Design the piece that ends the base joint's travel on a robot arm. It rides in the turning shoulder and strikes a fixed lug in the pedestal. Measure from the joint's axis and the shoulder's underside.

- Pocket in the underside: 34 mm deep, curved about the axis between radii 70.3 and 98.7 mm.
- A rubber buffer lies on each side of the piece, 8 to 34 mm above the underside. Its middle is at radius 83 mm, 36° round from the piece's middle; its flat near end is 27 mm from there, square to the buffer's length. Both buffers are glued to the pocket and to the piece, and hold it up.
- Lug: top 4 mm below the underside, floor beside it 18 mm below, flat flanks from about radius 76 to 94.5 mm, where a 5 mm inside corner begins. At 171° of turn, the flank that is met is parallel to the radius through the piece's middle and 6 mm from it.

In a crash the lug pushes with 18 kN, from either side, while the piece slides up to 13° round the pocket. We need 300 a year.

The piece has to slide along a curve, press flat on rubber and take 18 kN on a small nose. The body is therefore a curved block, 28 mm wide and 33.8 high, which leaves 0.2 mm of play at each side and above. Its ends are cut square to the buffers, so they meet the rubber flat; that makes it about 51 mm long on its middle radius. After 13° they have turned with the piece, and squeeze the rubber about 17 mm at its inner edge and 22 at its outer.

The nose is 12 mm thick, so each face meets its flank flat. It is 20 mm wide and reaches 17.5 mm down, 0.5 clear of the floor. The push acts about 10.8 mm below the underside. At the end of the 3 mm root radius, bending is 18,000 × 7.75 / (20 × 12² / 6) = 291 MPa. That is too much for 6061 aluminium and suits 42CrMo4, milled from bar, then quenched and tempered to 36 HRC. The root radius fits in the 4 mm gap above the lug.

The part in build123d (millimetres):

```python
"""J1 stop dog. The body lies in the shoulder's pocket, and the nose stands out below it."""

from build123d import *

DOG_R = 84.5
DOG_PLAY = 0.2
DOG_W, DOG_H, DOG_ROUND = 28, 34, 3
DOG_NOSE, DOG_NOSE_W, DOG_NOSE_R = (12, 17.5), 20, 1  # thickness and reach, width, corners
J1_BUFFER = (22, 54, 26)
J1_BUFFER_TURN = 36
SUB = Mode.SUBTRACT
BIG = 600  # larger than any link


def level(z):
    return Plane.XY.offset(z)


def patch(u0, u1, v0, v1, r=0):
    """A rectangle between these bounds, with corners of radius r."""
    with BuildSketch() as sketch:
        with Locations(((u0 + u1) / 2, (v0 + v1) / 2)):
            RectangleRounded(abs(u1 - u0), abs(v1 - v0), r) if r else Rectangle(abs(u1 - u0), abs(v1 - v0))
    return sketch.sketch


def centred(u, v, r=0):
    return patch(-u / 2, u / 2, -v / 2, v / 2, r)


def along_z(sketch, z0, z1, mode=Mode.ADD):
    return extrude(level(z0) * sketch, z1 - z0, dir=(0, 0, 1), mode=mode)


def dog_track(inward, outward, end, r=0):
    """A band to each side of the J1 dog's path. It ends square to each buffer, so far past that buffer's middle, with corners of radius r."""
    with BuildSketch() as sketch:
        Circle(DOG_R + outward)
        Circle(DOG_R - inward, mode=SUB)
        for way in (1, -1):
            add(Rot(0, 0, -way * J1_BUFFER_TURN) * patch(-BIG, BIG, way * end, way * BIG), mode=SUB)
        add(patch(0, BIG, -BIG, BIG), mode=SUB)
        if r:
            fillet(sketch.vertices(), r)
    return sketch.sketch


def dog_outline():
    return dog_track(DOG_W / 2, DOG_W / 2, -J1_BUFFER[1] / 2)


def dog_nose():
    return Pos(-DOG_R, 0) * centred(DOG_NOSE_W, DOG_NOSE[0], DOG_NOSE_R)


with BuildPart() as dog:
    along_z(dog_outline(), 0, DOG_H - DOG_PLAY)
    along_z(dog_nose(), -DOG_NOSE[1], 0)
    underside = dog.faces().filter_by(Plane.XY).sort_by(Axis.Z)[1]
    fillet(underside.inner_wires()[0].edges(), DOG_ROUND)

result = dog.part
```
